A robot's last axis gets its drive through the hub of the axis before it. This shaft links a gear wheel at one end of the hub to a bevel gear at the other.

Stacked along the shaft, in this order:

- the bevel gear, bore 20 mm, 11.5 mm long, with a 4 mm keyway;
- a 0.5 mm shim, a ball bearing 17 × 30 × 7, an 8.7 mm spacer, a second such bearing and a 0.5 mm shim;
- the gear wheel, 25.8 mm long, with 30 internal spline teeth of module 0.5;
- a lock nut M12 × 1, 4 mm thick.

All of it must be clamped together. The wheel goes on last, by hand, as no press force may go through the bearings. Peak torque is 33 N m, in both directions. The shaft runs in oil. 600 are made a year.

The nut at one end needs something to pull against, so the other end has a collar of 24 mm, 1.5 mm thick. From there the seats only step down, 20, 17, 16 and 12 mm, and everything goes on from one side. The whole is 67 mm long.

The bevel gear's seat is 20.03 mm, a press fit, with a keyway for a 4 × 10 mm key. It ends 0.2 mm inside the gear, so the stack clamps the gear and not the shoulder. The bearing seat is ground to 17.01 mm.

The spline is hobbed, and the hob needs room to run out. A neck of 13.5 mm, just below the roots of the teeth, gives it 6.5 mm. This is the weakest section for the torque: 33 N m / 483 mm³ = 68 MPa. Tempered 42CrMo4 carries that with a wide margin, so the shaft needs no hardening.

The part in build123d (millimetres):

```python
"""Cross shaft."""

import math
from typing import NamedTuple
from build123d import *

FRONT = Vector(1, 0, 0)
LEFT = Vector(0, 1, 0)
UP = Vector(0, 0, 1)
ORIGIN = Vector(0, 0, 0)
LEAD_IN = 0.5  # chamfer on seats and shaft ends
POINT = 0.5 / math.tan(math.radians(59))  # length of a drill's point, in diameters
FLANK = math.tan(math.radians(20))  # slope of a rack's teeth
KEYS = {2: (1.2, 1), 4: (2.5, 1.8), 5: (3, 2.3), 6: (3.5, 2.8)}  # DIN 6885: width, and depth in shaft and hub
DOWEL, DOWEL_FIT = 4, 0.02  # a dowel is pressed into one piece and slides into the other
DOWEL_SLOT = (5, 7)  # length and depth of the slot that a dowel beside a pilot slides into


class Holes(NamedTuple):
    """Holes of one size. Their mouths lie at `at`, and `way` points out of the metal."""
    at: list
    way: Vector
    d: float
    depth: float
    thread: float = 0  # length of thread; d is then the thread's size
    pitch: float = 0
    sink: tuple = ()  # counterbore: diameter, depth
    end: str = "point"  # or through, flat
    reamed: bool = False
    lift: float = 0  # metal that stands above the mouths


class Seat(NamedTuple):
    """A stepped bore: (diameter, depth from the mouth, whether it is a fit) for each step."""
    at: Vector
    way: Vector
    steps: tuple
    cored: float = 0
    lift: float = 0


class Pocket(NamedTuple):
    """A milled floor at `at`, with an outline in the plane of that point."""
    at: Vector
    way: Vector
    outline: list
    lift: float
    root: float = 0  # radius between floor and wall


class Slot(NamedTuple):
    """A dowel's slot that points to a pilot: the pilot centres the part, and the slot's flanks only clock it."""
    at: Vector
    way: Vector
    pilot: Vector

    @property
    def frame(self):
        return plane(self.at, self.way, self.at - self.pilot)

    @property
    def outline(self):
        half, r = DOWEL_SLOT[0] / 2, (DOWEL + DOWEL_FIT) / 2
        return rectangle(-half, -r, half, r, r)


class Groove(NamedTuple):
    """A round groove in a face."""
    at: Vector
    way: Vector
    inner: float
    outer: float
    depth: float


class Round(NamedTuple):
    """A turned piece: (diameter, length) of each step from z = 0, outside and inside."""
    outer: tuple
    bore: tuple = ()

    @property
    def length(self):
        return sum(length for _, length in self.outer)


class Key(NamedTuple):
    width: float
    length: float
    shaft: float

    @property
    def floor(self):
        return self.shaft / 2 - KEYS[self.width][0]

    @property
    def roof(self):
        return self.shaft / 2 + KEYS[self.width][1]


class Gear(NamedTuple):
    module: float
    teeth: int
    width: float
    bore: float
    key: Key = None
    shift: float = 0  # of the profile, in modules

    @property
    def radius(self):
        return self.module * self.teeth / 2

    @property
    def backlash(self):
        return 0.025 * max(self.module, 1)

    def half_tooth(self, r):
        """Half the angle of a tooth at a radius."""
        angle, involute = math.radians(20), lambda a: math.tan(a) - a
        return ((math.pi + 4 * self.shift * FLANK) * self.module - 2 * self.backlash) / (4 * self.radius) + involute(angle) - involute(math.acos(min(self.radius * math.cos(angle) / r, 1)))

    @property
    def outside(self):
        return self.module * (self.teeth + 2 + 2 * self.shift)

    @property
    def blank(self):
        return Round(((self.outside, self.width),), ((self.bore, self.width),))


def plane(at, way, toward=None):
    return Plane(origin=at, x_dir=toward or (LEFT if abs(way.X) > 0.9 else FRONT - way * way.X), z_dir=way)


def on(at, way, toward=None, spin=0):
    return Location(plane(at, way, toward)) * Rot(0, 0, spin)


def core_drill(holes):
    return round((holes.d - holes.pitch) * 20) / 20


def rectangle(x0, y0, x1, y1, r=0):
    return [(x0, y0, r), (x1, y0, r), (x1, y1, r), (x0, y1, r)]


def corners(points):
    """Start, middle, end and signed radius of each corner of an outline of (x, y) or (x, y, radius)."""
    found = []
    for before, here, after in zip([points[-1], *points], points, [*points[1:], points[0]]):
        p, r = Vector(*here[:2]), here[2] if len(here) > 2 else 0
        u, v = (Vector(*before[:2]) - p).normalized(), (Vector(*after[:2]) - p).normalized()
        half = math.acos(max(-1, min(1, u.dot(v)))) / 2
        middle = p + (u + v).normalized() * (r / math.sin(half) - r) if r else p
        found.append((p + u * (r / math.tan(half)), middle, p + v * (r / math.tan(half)), math.copysign(r, v.cross(u).Z)))
    return found


def sketch(points, where=Plane.XY):
    turns, edges = corners(points), []
    for (start, middle, end, r), following in zip(turns, [*turns[1:], turns[0]]):
        if r:
            edges.append(Edge.make_three_point_arc(start, middle, end))
        if (following[0] - end).length > 1e-6:
            edges.append(Edge.make_line(end, following[0]))
    return where * Face(Wire(edges))


def spun(profile, at=ORIGIN, way=UP):
    """The solid of a profile of (radius, height) about an axis."""
    profile = [p for p, q in zip(profile, [*profile[1:], profile[0]]) if p != q]
    return Solid.revolve(sketch(profile, Plane.XZ), 360, Axis.Z).moved(on(at, way))


def hole_profile(holes):
    r, top, floor = holes.d / 2, holes.lift, -holes.depth
    wall = [(r, top)]
    if holes.sink:
        wall = [(holes.sink[0] / 2, top), (holes.sink[0] / 2, -holes.sink[1]), (r, -holes.sink[1])]
    if 0 < holes.thread < holes.depth:
        wall += [(r, -holes.thread), (core_drill(holes) / 2, -holes.thread)]
        r = core_drill(holes) / 2
    return [(0, top), *wall, (r, floor), (0, floor - 2 * r * POINT * (holes.end == "point"))]


def seat_profile(seat):
    wall, top = [], 0
    for d, depth, fit in seat.steps:
        mouth = d / 2 + LEAD_IN * fit
        wall += [(mouth, seat.lift)] * (not wall) + [(mouth, -top), (d / 2, -top - LEAD_IN * fit), (d / 2, -depth)]
        top = depth
    return [(0, seat.lift), *wall, (0, -top)]


def machine(*features):
    """Takes the machined features out of the part that is being built."""
    for feature in features:
        if isinstance(feature, Holes):
            cutters = [spun(hole_profile(feature), p, feature.way) for p in feature.at]
        elif isinstance(feature, Seat):
            cutters = [spun(seat_profile(feature), feature.at, feature.way)]
        elif isinstance(feature, Slot):
            cutters = [Solid.extrude(sketch(feature.outline, feature.frame), -feature.way * DOWEL_SLOT[1])]
        elif isinstance(feature, Groove):
            cutters = [spun(rectangle(feature.inner / 2, -feature.depth, feature.outer / 2, 0), feature.at, feature.way)]
        else:
            where = plane(feature.at, feature.way)
            outline = feature.outline if isinstance(feature, Pocket) else rectangle(0, 0, *tuple(where.to_local_coords(feature.to))[:2])
            cutters = [Solid.extrude(sketch(outline, where), feature.way * feature.lift)]
            if isinstance(feature, Pocket) and feature.root:
                cutters = [cutters[0].fillet(feature.root, cutters[0].faces().sort_by(Axis(ORIGIN, feature.way))[0].edges())]
        add(cutters, mode=Mode.SUBTRACT)


def stepped(steps, side):
    """(radius, z) along turned steps, with each outside corner chamfered; side is 1 outside and -1 in a bore."""
    points, z = [], 0
    for k, (d, length) in enumerate(steps):
        for level, way, other in ((z, 1, k - 1), (z + length, -1, k + 1)):
            ledge = side * (d - steps[other][0]) / 2 if 0 <= other < len(steps) else 1
            edge = min(LEAD_IN, ledge / 2, length / 4)
            points += [(d / 2 - side * edge, level), (d / 2, level + way * edge)][::way] if ledge > 0 else [(d / 2, level)]
        z += length
    return points


def turn(piece):
    inner = stepped(piece.bore, -1)[::-1] if piece.bore else [(0, piece.length), (0, 0)]
    revolve(sketch([*stepped(piece.outer, 1), *inner], Plane.XZ), Axis.Z)


def keyway(key, z):
    """The seat of a key in a shaft, on its +x side."""
    return Pocket(Vector(key.floor, 0, z), FRONT, rectangle(-key.width / 2, -key.length / 2, key.width / 2, key.length / 2, key.width / 2), key.width)


def tooth_outline(gear, play=0):
    """20 degree involute teeth, with a tooth on +x; play: on each flank."""
    half, polar = lambda r: gear.half_tooth(r) + play / r, lambda r, a: Vector(r * math.cos(a), r * math.sin(a))
    flank, step, edges = [gear.radius + (k + gear.shift) * gear.module for k in (-0.85, 0.1, 1.05)], 2 * math.pi / gear.teeth, []
    for a in (k * step for k in range(gear.teeth)):
        edges += [Edge.make_three_point_arc(*[polar(r, a - half(r)) for r in flank]),
                  Edge.make_line(polar(flank[2], a - half(flank[2])), polar(flank[2], a + half(flank[2]))),
                  Edge.make_three_point_arc(*[polar(r, a + half(r)) for r in flank[::-1]]),
                  Edge.make_three_point_arc(polar(flank[0], a + half(flank[0])), polar(gear.radius + (gear.shift - 1.25) * gear.module, a + step / 2), polar(flank[0], a + step - half(flank[0])))]
    return Face(Wire(edges))


def shaft_teeth(gear, z):
    """Cuts teeth into a shaft, from the neck that ends at z."""
    gaps = Face(Wire.make_circle(gear.outside), [tooth_outline(gear).outer_wire()])
    extrude(Plane.XY.offset(z - 1) * gaps, gear.width + 2, UP, mode=Mode.SUBTRACT)


CROSS_BEARING = (17, 30, 7)


def journal(bearing):
    """The seat that an inner ring is pressed onto."""
    return bearing[0] + 0.01


BEVEL_KEY = Key(4, 10, 20)
BEVEL_KEY_AT = 7.2
CROSS_SPLINE, CROSS_NECK = Gear(0.5, 30, 16.3, 0), (13.5, 38, 44.5)  # the hob runs out in the neck: diameter, from, to
CROSS_SHAFT = Round(((24, 1.5), (BEVEL_KEY.shaft + 0.03, 11.3), (journal(CROSS_BEARING), 25.2), (CROSS_SPLINE.outside, CROSS_NECK[2] - CROSS_NECK[1] + CROSS_SPLINE.width), (12, 6.2)))
CROSS_KEYWAY = keyway(BEVEL_KEY, BEVEL_KEY_AT)


def grooved_piece(piece, groove, *features):
    d, z0, z1 = groove
    with BuildPart() as part:
        turn(piece)
        revolve(sketch(rectangle(d / 2, z0, d / 2 + 3, z1), Plane.XZ), Axis.Z, mode=Mode.SUBTRACT)
        machine(*features)
    return part.part


with BuildPart() as shaft:
    add(grooved_piece(CROSS_SHAFT, CROSS_NECK, CROSS_KEYWAY))
    shaft_teeth(CROSS_SPLINE, CROSS_NECK[2])

result = shaft.part
```
